This strip covers the touch key on top of a floor robot and lets two lamps shine through, while hiding the board below. Datum: robot's centre, x forward, shell deck at z 0.

- Top flush at z 4.5, between the lid's edge (x 85.8), a panel (x 102.3) and a ring of inside radius 125.6.
- Key at x 94.3, y 0; a sprung electrode, 7 mm across, presses on the underside.
- Four deck sockets, 5 mm wide, at x 90.5, y ±55 and ±77, with seats at z -3.5, open below for 2.2 mm screws. One is round; the others give 0.5 mm each way in y.
- Two 2 mm hinge pins lie in open cradles at x 99, from y ±57 to ±75, tops at z 0.5. Keep them down.
- The open lid's two arms, 12.8 mm wide at y ±66, stop against the underside at x 88, z 2.3, with 155 N each.

Yearly need: 200,000.

The strip must pass light, hide what lies below and stop the lid. Smoked polycarbonate does all three, and is tough round screws. It is injection moulded, with the gate on a tab under the front edge, out of sight.

The plate is 2 mm thick. A recess of 10 x 26 mm, 0.5 deep, guides the finger and leaves 1.5 mm over the electrode. Two rails stand on the deck, so the key doesn't give when pressed.

Four 4.8 mm bosses reach down to the sockets' seats. Small pads end 0.1 mm above the hinge pins and shut them in.

The lid's stop is the hard case. Raised pads make each arm bear 5.4 mm from the screws on either side of it. Bending is then 78 N × 5.4 mm = 420 N mm. If the strip's whole 15.4 mm width shares it, that is about 41 MPa, under the 60 or so that polycarbonate takes. Since the arms bear near one edge, a test must confirm it.

The model, in CadQuery:

```python
"""Control lens. Here z counts from the floor, so the shell's deck is at z 73.5."""

import math
import cadquery as cq

SIDES = (1, -1)


def both(*spots):
    """Each spot on the left, then on the right."""
    return [(x, side * y) for side in SIDES for x, y in spots]


DRAFT = 1
RIB_DRAFT = 0.6
SMALL_PILOT = 1.75
SMALL_BOSS = 4.8
SCREW_GRIP = 3.5  # depth at which a drafted pilot has its size
PLAY = 0.2
PIN = 2  # hinge pins
DECK_Z = 73.5
TOP_Z = 78
STRIP_X = (86.6, 102)
TRIM_R = 125.3
TRIM_WALL = 2
GATE_TAB, GATE_TAB_Y = (1, 4, 1.5), 3  # lens and panel are fed through tabs under their seam, side by side
KEY_X, KEY_SIZE = 94.3, (10, 26)
HINGE_X = 99
HINGE_Y = 66
HINGE_Z = 73
HINGE_W = 12.8
LENS_SCREWS, LENS_SEAT = both((90.5, HINGE_Y - 11), (90.5, HINGE_Y + 11)), 70


def level(z):
    return cq.Workplane("XY", origin=(0, 0, z))


under = TOP_Z - TRIM_WALL
strip = level(under).center(sum(STRIP_X) / 2, 0).rect(STRIP_X[1] - STRIP_X[0], 400).extrude(TRIM_WALL)
lens = level(under).circle(TRIM_R).extrude(TRIM_WALL).intersect(strip)
lens = lens.faces(">Z").edges("<X").chamfer(0.8)

# touch key
lens = lens.cut(level(TOP_Z).center(KEY_X, 0).slot2D(KEY_SIZE[1], KEY_SIZE[0], 90).extrude(-0.5, taper=50))

# Rails, pads that hold the hinge pins down, and a screw on each side of a hinge, since the lens is the open lid's stop
rails = [(STRIP_X[0] + 1.2, 0), (STRIP_X[1] - 1.2, 0)]
pin_pads = both(*[(HINGE_X, HINGE_Y + side * (HINGE_W / 2 + 1.6)) for side in SIDES])
arm_pads = both(*[(STRIP_X[0] + 1.6, HINGE_Y + side * (HINGE_W / 2 - 0.8)) for side in SIDES])
lens = (
    lens.union(level(under).pushPoints(rails).rect(1.4, 100).extrude(DECK_Z - under, taper=DRAFT))
    .union(level(under).pushPoints(pin_pads).rect(3, 2).extrude(HINGE_Z + (PIN + PLAY) / 2 - under, taper=DRAFT))
    .union(level(under).pushPoints(arm_pads).rect(3, 2.4).extrude(-0.2))  # the arms bear close to the screws
    .union(level(under).center(STRIP_X[1] - GATE_TAB[0] / 2, GATE_TAB_Y).rect(*GATE_TAB[:2]).extrude(-GATE_TAB[2]))
    .union(level(under).pushPoints(LENS_SCREWS).circle(SMALL_BOSS / 2).extrude(LENS_SEAT - under, taper=RIB_DRAFT))
)

# Deep cored holes for thread-forming screws: drafted, and true to size where the screw grips
mouth_r = SMALL_PILOT / 2 + SCREW_GRIP * math.tan(math.radians(RIB_DRAFT))
lens = lens.cut(level(LENS_SEAT).pushPoints(LENS_SCREWS).circle(mouth_r).extrude(under - LENS_SEAT, taper=RIB_DRAFT))

result = lens
```
